A block of sixteen cells at 51 V has bare terminals on top. It needs a cover that keeps tools and loose wires off them, and that carries the fuse and a protection unit.

Datum is the middle of the block, which measures 226.5 mm in x and 297 mm in y. The cover rests on the terminal screws' heads and on the two end plates. Lifting ears 24 mm wide and 3 mm thick stand up at both ends, at y ±74.5. Two cable lugs send 10 mm barrels up at x -96, y ±32.5. Sixteen sense wires and a thermistor's lead, 1 mm each, come up side by side at x -98, within 10 mm either side of the middle.

The protection unit, 160 × 100 mm, is glued on at the centre. The fuse has two M4 screws 78 mm apart, with nuts below; terminals run along y ±19.5 and ±129.5. Nothing here may feed a fire. 200 a year.

Insulation and fire behaviour choose the material: flame-retardant polycarbonate, V0 grade. A 2 mm sheet is stiff enough, as it rests on a screw head at every terminal. Cut on a router with a 3 mm cutter, it needs no tool of its own at 200 a year. The cutter rounds the notches' inner corners to 1.5 mm, which still leaves 0.8 mm at the ears' corners. A laser would char the edges, and soot conducts.

The sheet covers the whole block, 226.5 × 297 mm, and is opened only where something must pass. Four notches, 26 mm wide and 4 mm deep, clear the lifting ears' flat faces by 1 mm. They also keep the cover from shifting. Two 14 mm holes leave 2 mm round the lugs' barrels. The barrels reach 3 mm above the sheet, with the whole 51 V between them and no fuse in the way, so if they were bare, a dropped spanner could short the block. The lugs' designer is therefore asked for a sleeve of flame-retardant heat-shrink on each barrel, from its foot to 10 mm up the lead, shrunk on before the lug is screwed down. It may be 0.7 mm thick at most, as the terminal's washer lies only 1 mm from the barrel; the holes then leave 1.3 mm round it. A slot of 8 × 24 mm lets the sense wires up in one flat row.

The fuse's two 4.5 mm holes lie at y -102, beside the protection unit. That line runs between two rows of terminals, so the nuts underneath hang over the cells' insulated tops and not over live metal.

CAD program (OpenSCAD, mm):

```openscad
// Cell cover.

$fn = 96;

SIDES = [-1, 1];  // toward minus and plus, in x or y
FUSE_HOLES = 78;
CELL = [27, 148, 130];
CELL_ROW = 8;
CELL_POLES = 110;
SEPARATOR_T = 0.5;
ROW_GAP = 1;
END_PLATE_T = 3;
LIFTING_EAR = 24;
LUG_REACH = 13;
INSULATION = 2;
CELL_PITCH = CELL[0] + SEPARATOR_T;
ROW_PITCH = CELL[1] + ROW_GAP;
PACK_L = CELL_ROW * CELL_PITCH + SEPARATOR_T;
PACK_W = ROW_PITCH + CELL[1];
BLOCK_L = PACK_L + 2 * END_PLATE_T;
PACK_FUSE_AT = [-30, -102];  // on the cell cover: the fuse
SENSE_X = -98;  // and the slot for the sense wires
PACK_FUSE_SCREWS = [for (way = SIDES) PACK_FUSE_AT + [way * FUSE_HOLES / 2, 0]];
BRIDGE = ROW_PITCH - CELL_POLES;
// the two end lugs' barrels, from the middle of the pack
LUG_X = -(CELL_ROW - 1) / 2 * CELL_PITCH;
LUG_Y = BRIDGE / 2 + LUG_REACH;

module rounded_rectangle(length, width, radius) {
    offset(r = radius)
        square([length - 2 * radius, width - 2 * radius], center = true);
}

module cover() {
    linear_extrude(height = INSULATION)
        difference() {
            square([BLOCK_L, PACK_W], center = true);

            for (x = SIDES, y = SIDES)
                translate([x * BLOCK_L / 2, y * ROW_PITCH / 2])
                    square([2 * END_PLATE_T + 2, LIFTING_EAR + 2], center = true);

            for (way = SIDES)
                translate([LUG_X, way * LUG_Y])
                    circle(r = 7);  // the two end lugs, in their heat-shrink sleeves

            translate([SENSE_X, 0])
                rounded_rectangle(8, 24, 2);

            for (at = PACK_FUSE_SCREWS)
                translate(at)
                    circle(r = 2.25);
        }
}

cover();
```
